Removable rear half of a handlebar clamp on an exercise machine. Datum: the bar's axis; rearward is positive.

- It presses on a steel sleeve, 30 across, in a waist 41 wide between collars. The sleeve has three lengthwise flutes, 4 wide and 1.3 deep, 17.5 degrees apart; the middle one faces rearward in the middle tilt, and a pin hole, 8 across, interrupts it halfway along.
- Two M8 screws, 32 mm above and below the axis, pull it forward. The upper one stays in. The lower belongs to a hand knob and gives about 3 kN.
- The front half's ears end 2.5 mm forward of the axis.
- When the knob is backed off by about three turns, the cap should rock on the upper screw's head, 25 mm above the axis, and free the bar.
- A pull on the grips puts 74 Nm on the sleeve.
- One per machine, 10,000 a year, under a plastic cover in a living room.

Everything this cap does can be drawn in one section, so I saw it from an aluminium extrusion, 40 mm at a time. Alloy 6061-T6 needs no paint and is strong enough.

It wraps the sleeve over 120 degrees, 7 thick. One tooth, 1.25 high, sits in whichever flute faces it and holds the tilt by shape: 74 Nm is 4.9 kN at 15 mm radius, about 120 MPa on the tooth even where a pin hole interrupts the flute. Rocked by 3.5 degrees about its upper screw, the cap lifts the tooth by 25 x tan 3.5 = 1.5 mm, which clears it.

The ears stand 5 mm clear of the front half's, so the screws' whole pull goes into the sleeve. With 3 kN at 32 mm, an ear 7 thick bends with about 110 MPa where it meets the arch, and 5 mm fillets ease that corner. The two holes are 9 mm, loose enough for the rocking.

The model, in FreeCAD:

```python
"""Clamp cap. A screw holds its upper ear, and the knob draws the lower one shut"""

import FreeCAD as App
import Part
from FreeCAD import Vector
from math import cos, radians, sin

STRAP_W = 40
STRAP_T = 6
EAR_BEND = 45
EAR_FLAT = 6.5
EAR_HOLE = 32
WAIST_D = 30
FLUTE_D = 4
FLUTE_DEPTH = 1.3
CAP_T = 7


def sind(a):
    return sin(radians(a))


def cosd(a):
    return cos(radians(a))


EAR_OUT = (WAIST_D / 2 + 2 * STRAP_T) * cosd(EAR_BEND) - EAR_FLAT * sind(EAR_BEND) - STRAP_T
CAP_IN, CAP_END, FLUTE_R = EAR_OUT - STRAP_T, EAR_HOLE + 8, (WAIST_D + FLUTE_D) / 2 - FLUTE_DEPTH
CAP_OUT, FULCRUM = CAP_IN + CAP_T, EAR_HOLE - 7  # the cap rocks on the rim of the upper screw's head
CAP_BORE = 9


def cap_body():
    """It wraps the sleeve over 120 degrees, and has one tooth; Y runs to the rear."""
    r = WAIST_D / 2
    x, y = r * cosd(30), r * sind(30)
    bottom = -STRAP_W / 2
    upper = Part.makeBox(2 * CAP_END, r + CAP_T, STRAP_W, Vector(-CAP_END, CAP_IN, bottom))
    ears = Part.makeBox(2 * CAP_END, CAP_T, STRAP_W, Vector(-CAP_END, CAP_IN, bottom))
    ears = ears.makeFillet(1.5, [e for e in ears.Edges if abs(e.CenterOfMass.z) < 1])
    sleeve = Part.makeCylinder(r - 0.04, STRAP_W, Vector(0, 0, bottom))  # as drawn tight
    corners = [(-x - 6, 0), (x + 6, 0), (x, y), (-x, y), (-x - 6, 0)]
    outline = Part.makePolygon([Vector(px, py, bottom) for px, py in corners])
    relief = Part.Face(outline).extrude(Vector(0, 0, STRAP_W))
    tooth = Part.makeCylinder(FLUTE_D / 2 - 0.05, STRAP_W, Vector(0, FLUTE_R, bottom))

    body = Part.makeCylinder(r + CAP_T, STRAP_W, Vector(0, 0, bottom))
    body = body.common(upper).fuse(ears).removeSplitter()
    inner_corners = []
    for edge in body.Edges:
        c = edge.CenterOfMass
        if abs(c.x) < FULCRUM and abs(c.y - CAP_OUT) < 0.01 and abs(c.z) < 1:
            inner_corners.append(edge)
    body = body.makeFillet(5, inner_corners)
    return body.cut(sleeve).cut(relief).fuse(tooth).removeSplitter()


result = cap_body()
for s in (1, -1):
    bore = Part.makeCylinder(CAP_BORE / 2, CAP_T, Vector(s * EAR_HOLE, CAP_IN, 0), Vector(0, 1, 0))
    result = result.cut(bore)

Part.show(result)
```
